Under the nose of a spraying quadcopter hangs a fairing that keeps spray and wash water off the deck's underside, above all off a 12 mm breathing hole at (-45, 325), and carries two whip antennas. With y forward from the frame's centre, in mm, the deck's edge is 344 wide and narrows from y 305 to 224 at y 385, with R60 and R40 corners; landing-leg flanges end at y 168, and M3 threads open downward at (±125, 245) and (±82, 305). The antennas have M6 studs 8 long and belong at (±146, 295), right under the holes where their leads enter the deck past a 1.5 lip. It bears only its own weight and theirs, 12 g each, outdoors in full sun, and 500 are made a year.

A shallow pan is enough, because the deck above it is already tight. It is injection-moulded in black ASA, 2.5 mm thick, which bears sun and crop chemicals without a coating.

The antenna sets the depth. With the pan 12.5 mm deep, the 8 mm stud ends 4.5 mm below the deck, and its lead can turn up past the grommet's lip. The studs pass 6.6 mm holes in the floor.

The sides lean 42 degrees from upright and meet the floor in a 6 mm radius, so the pan leaves its mould easily and water runs off. The rear edge starts at y = 176, which clears the leg flanges by 8 mm.

At each of the four screws a well rises through the pan to the deck. The screw then clamps 2.5 mm of plastic directly against metal, and tightening it can't bend the floor. Four 6 mm holes drain whatever gets in, down to 2.4 mm at most: surface tension lets each hold back 4.9 mm of clean water, and 2.5 mm of that is the floor's own thickness. Holes of 3 mm would hold back 9.8 mm, so about 7 mm could stand in the pan, which is only 10 mm deep inside. A small tab on the rear edge takes the gate's scar, which would otherwise lie on the rim that meets the deck.

CAD program (build123d, mm):

```python
"""Head tray."""

import math
from collections import namedtuple
from functools import cache
from build123d import *

CLEAR = {3: 3.4, 4: 4.5, 5: 5.5, 6: 6.6}
PITCH = {3: 0.5, 4: 0.7, 5: 0.8, 6: 1.0}
DRAFT = 1.5
End = namedtuple("End", "turn start tip plan roof pillars stay")
COVER_X = 172
TAIL = End(180, 176, 332, [(COVER_X, 332, 48)], [(176, 559), (255, 557), (332, 549)], [(128, 312), (60, 312)], (38, 0))
HEAD = End(0, 128, 385, [(COVER_X, 305, 60), (112, 385, 40)], [(128, 557), (255, 554), (385, 535)], [(152, 276), (62, 360)], (22, 24))
COVER_WALL = 2.5
TRAY_START, TRAY_H, TRAY_SLOPE, CHIN_L, CHIN_H = 176, 12.5, 42, 50, 16
TRAY_SCREWS, TRAY_DRAINS, DRAIN_D = [(125, 245), (82, 305)], [(135, 200), (22, 300)], 6  # over 3 mm drains, surface tension would keep 7 mm of water in the pan
TRAY_GATE = (8, 2)  # a tab that takes the gate's scar, off the rim that lies on the deck
INSET_W = 85
ANTENNA_AT = (146, 295)
Z = Vector(0, 0, 1)
UP = (Align.CENTER, Align.CENTER, Align.MIN)
CUT = Mode.SUBTRACT
SIDES = (1, -1)
CORNERS = [(1, 1), (-1, 1), (-1, -1), (1, -1)]


def cos(angle):
    return math.cos(math.radians(angle))


def tan(angle):
    return math.tan(math.radians(angle))


def four(x, y):
    return [(sx * x, sy * y) for sx, sy in CORNERS]


def pairs(points):
    return [(side * x, y) for x, y in points for side in SIDES]


def mirrored(half):
    """A whole outline from its half on the +u side."""
    return [*half, *[(-p[0], *p[1:]) for p in reversed(half)]]


def rounded(w, h, r, u=0, v=0):
    return [(u + a, v + b, r) for a, b in four(w / 2, h / 2)]


def outline(points, plane=Plane.XY):
    """A sketch through corners (u, v) or (u, v, radius)."""
    with BuildSketch(plane) as sketch:
        Polygon(*[p[:2] for p in points], align=None)
        for r in sorted({p[2] for p in points if len(p) > 2 and p[2]}):
            fillet([v for v in sketch.vertices() if any(p[2:] == (r,) and math.dist(p[:2], (v.X, v.Y)) < 1e-6 for p in points)], r)
    return sketch.sketch


def inset(points, by):
    """The corners of the outline that runs parallel inside this one."""
    spots = [Vector(*p[:2]) for p in points]
    hand = math.copysign(1, sum(a.cross(b).Z for a, b in zip(spots, spots[1:] + spots[:1])))
    moved = []
    for k, (p, here) in enumerate(zip(points, spots)):
        a, b = (here - spots[k - 1]).normalized(), (spots[(k + 1) % len(spots)] - here).normalized()
        there = here + Z.cross(a + b) * (hand * by / (1 + a.dot(b)))
        radius = [max(p[2] - by * math.copysign(1, hand * a.cross(b).Z), 0.5)] if len(p) > 2 else []
        moved.append((there.X, there.Y, *radius))
    return moved


def level(z):
    return Plane.XY.offset(z)


def seat(at, up=Z):
    return Plane(Vector(at), z_dir=Vector(up)).location


def drafted(points, z0, z1, draft=DRAFT, mode=Mode.ADD, plane=Plane.XY):
    """A prism that narrows from z0 to z1."""
    loft([outline(points, plane.offset(z0)), outline(inset(points, abs(z1 - z0) * tan(draft)), plane.offset(z1))], ruled=True, mode=mode)


def rod(at, along, d, length, mode=Mode.ADD, end_d=None):
    with Locations(seat(at, along)):
        if end_d is None:
            Cylinder(d / 2, length, align=UP, mode=mode)
        else:
            Cone(d / 2, end_d / 2, length, align=UP, mode=mode)


def block(xs, ys, zs, r=0, mode=Mode.ADD):
    extrude(outline(rounded(abs(xs[1] - xs[0]), abs(ys[1] - ys[0]), r, sum(xs) / 2, sum(ys) / 2), level(zs[0])), zs[1] - zs[0], dir=Z, mode=mode)


Bore = namedtuple("Bore", "at along d depth kind", defaults=["plain"])
DRILL_POINT = 0.3
SINK_D = 9


def drill(bores):
    for d, depth, kind in dict.fromkeys(bore[2:] for bore in bores):
        with Locations(*[seat(bore.at, bore.along) for bore in bores if bore[2:] == (d, depth, kind)]):
            Cylinder(d / 2, depth, align=UP, mode=CUT)
            if kind == "sunk":
                Cone(SINK_D / 2, d / 2, (SINK_D - d) / 2, align=UP, mode=CUT)
            if kind in ("blind", "point"):
                core, end = (d - PITCH[d], depth + 4 * PITCH[d]) if kind == "blind" else (d, depth)
                Cylinder(core / 2, end, align=UP, mode=CUT)
                with Locations((0, 0, end)):
                    Cone(core / 2, 0, DRILL_POINT * core, align=UP, mode=CUT)


def cover_plan(end, start, corner):
    return mirrored([(COVER_X, start, corner), *end.plan])


@cache
def tray_body(end_turn, wall=0):
    """Hangs from z = 0, with a well for each screw."""
    end = TAIL if end_turn else HEAD
    plan = inset(cover_plan(end, TRAY_START, 20), wall / cos(TRAY_SLOPE))
    with BuildPart() as body:
        extrude(outline(plan), TRAY_H - wall, dir=-Z, taper=TRAY_SLOPE)
        fillet(body.edges().group_by(Axis.Z)[0], 6 - wall)
        if end is TAIL:
            with BuildPart() as chin:  # only the tail's tray has one, under the tail lamp
                drafted(inset(rounded(INSET_W, CHIN_L, 10, 0, end.tip - CHIN_L / 2 - 0.5), wall), 0, wall - CHIN_H, 12)
                fillet(chin.edges().group_by(Axis.Z)[0], 4 - wall)
        if not wall:
            block((-TRAY_GATE[0] / 2, TRAY_GATE[0] / 2), (TRAY_START, TRAY_START + COVER_WALL), (-TRAY_GATE[1], 0))
        for x, y in pairs(TRAY_SCREWS):
            rod((x, y, wall - COVER_WALL), -Z, 8 + 2 * wall, TRAY_H, CUT, 10 + 2 * wall)
    return body.part


end = HEAD

with BuildPart() as pan:
    add(tray_body(end.turn))
    add(tray_body(end.turn, COVER_WALL), mode=CUT)
    drill([Bore((x, y, 0), -Z, CLEAR[3], TRAY_H) for x, y in pairs(TRAY_SCREWS)])
    drill([Bore((x, y, 0), -Z, DRAIN_D, CHIN_H) for x, y in pairs(TRAY_DRAINS)])
    if end is HEAD:
        drill([Bore((x, y, 0), -Z, CLEAR[6], TRAY_H) for x, y in pairs([ANTENNA_AT])])

result = pan.part
```
